A positioning slide, 518 mm between its end faces, works where screws and chips fall from above. This part shields its drive while the carriage passes round it. Heights are from the mounting face, sides from the centreline.
- Drive end: two M4 screws, 22 mm to each side and 64.5 high, reach 9 mm in.
- Far end: two 4 mm pins at the same places stand 8.5 mm in. They carry the part, but must not squeeze it lengthwise.
- Outside: the carriage's tunnel is 102 wide with R6 corners. Its ceiling is an R171 arc, 71 high at the middle, and steps down 1 mm beyond 33 mm to each side.
- Inside: machinery reaches 59 high, within 44 to each side. Only the ball nut's flange is higher: it reaches 60, within 15 to each side. Carriage arms pass below, up to 46 high.
- No support between the ends.
- 600 a year; other lengths will follow.

One constant section in several lengths suits an extrusion, so this is 6063-T6, sawn and milled to length.

The outside follows the tunnel 1 mm inside it: 100 wide, 70 high, with an R170 crown and a raised middle band. The wall is 2 mm. The crown and the sides, which come down to 47.5, stiffen the free span and still clear the arms by 1.5 mm.

Both fixings use two ports that run the whole length in 7.5 mm bosses. Their 3.3 mm core is already right for M4, so one end only needs tapping, 11 deep. The other is opened to 4.1 for the pins, 10 deep. A 1.7 mm slit under each port leaves no closed hollow, which keeps the die simple. The bosses end at 60.75, clear of the 59 high machinery by 1.75. They start 18.25 from the centreline, so the nut's flange passes between them.

At 517.7 mm long, the cover has 0.3 mm free at the pinned end.

CAD program (CadQuery, mm):

```python
"""Cover."""

import math
import cadquery as cq

PITCH = {2: 0.4, 3: 0.5, 4: 0.7, 5: 0.8, 6: 1.0}
DRILL_POINT = 140
DOWEL_LEAD_IN = 0.3
SIDES = (-1, 1)
BODY_L = 518
COVER_W, COVER_T, CROWN_R, COVER_EDGE_R = 100, 2, 170, 5
BAND_Y, BAND_RAMP, BAND_H = 32.5, 1.3, 1
CROWN_Z, SKIRT_Z = 70, 47.5
COVER_L = BODY_L - 0.3  # it floats on two pins at the far end
PORT_Y, PORT_Z, PORT_BOSS, PORT_WEB, PORT_SLIT, PORT_THREAD = 22, 64.5, 7.5, 3, 1.7, 11
PIN_HOLE_D, PIN_HOLE_DEPTH = 4.1, 10
PORTS = [(s * PORT_Y, PORT_Z) for s in SIDES]


def point_length(d):
    return d / 2 / math.tan(math.radians(DRILL_POINT / 2))


def crown(inset, bottom):
    """The cover's outside from the height bottom up, moved in by inset."""
    centre, edge_r = CROWN_Z - CROWN_R, COVER_EDGE_R - inset
    band_r, side_r = CROWN_R - inset, CROWN_R - BAND_H - inset
    band_y, edge_y = BAND_Y - inset / 2, COVER_W / 2 - inset
    ramp_y = band_y + BAND_RAMP
    side_y = (ramp_y + edge_y) / 2

    def on(radius, y):
        return (y, centre + math.sqrt(radius**2 - y**2))

    return (
        cq.Workplane("YZ")
        .moveTo(-edge_y, bottom)
        .lineTo(*on(side_r, -edge_y))
        .threePointArc(on(side_r, -side_y), on(side_r, -ramp_y))
        .lineTo(*on(band_r, -band_y))
        .threePointArc(on(band_r, 0), on(band_r, band_y))
        .lineTo(*on(side_r, ramp_y))
        .threePointArc(on(side_r, side_y), on(side_r, edge_y))
        .lineTo(edge_y, bottom)
        .close()
        .extrude(COVER_L)
        .edges("|X and (>Y or <Y)")
        .edges(">Z")
        .fillet(edge_r)
    )


def pin_hole(y, z):
    """A drilled hole with a lead-in, into the far end."""
    r = PIN_HOLE_D / 2
    return (
        cq.Workplane("XY", origin=(COVER_L, y, z))
        .polyline([
            (0, 0),
            (0, r + DOWEL_LEAD_IN),
            (-DOWEL_LEAD_IN, r),
            (-PIN_HOLE_DEPTH, r),
            (-PIN_HOLE_DEPTH - point_length(PIN_HOLE_D), 0),
        ])
        .close()
        .revolve(360, (0, 0, 0), (1, 0, 0))
    )


bosses = (
    cq.Workplane("YZ")
    .pushPoints(PORTS)
    .circle(PORT_BOSS / 2)
    .extrude(COVER_L)
    .pushPoints([(y, z + PORT_WEB / 2) for y, z in PORTS])
    .rect(PORT_BOSS, PORT_WEB)
    .extrude(COVER_L)
)
bores = cq.Workplane("YZ").pushPoints(PORTS).circle((4 - PITCH[4]) / 2).extrude(COVER_L)
slits = (
    cq.Workplane("YZ")
    .pushPoints([(y, z - PORT_BOSS / 2) for y, z in PORTS])
    .rect(PORT_SLIT, PORT_BOSS)
    .extrude(COVER_L)
)
threads = cq.Workplane("YZ").pushPoints(PORTS).circle(4 / 2).extrude(PORT_THREAD)

cover = (
    crown(0, SKIRT_Z)
    .cut(crown(COVER_T, SKIRT_Z - 1))
    .union(bosses)
    .cut(bores)
    .cut(slits)
    .cut(threads)
)
for y, z in PORTS:
    cover = cover.cut(pin_hole(y, z))

result = cover
```
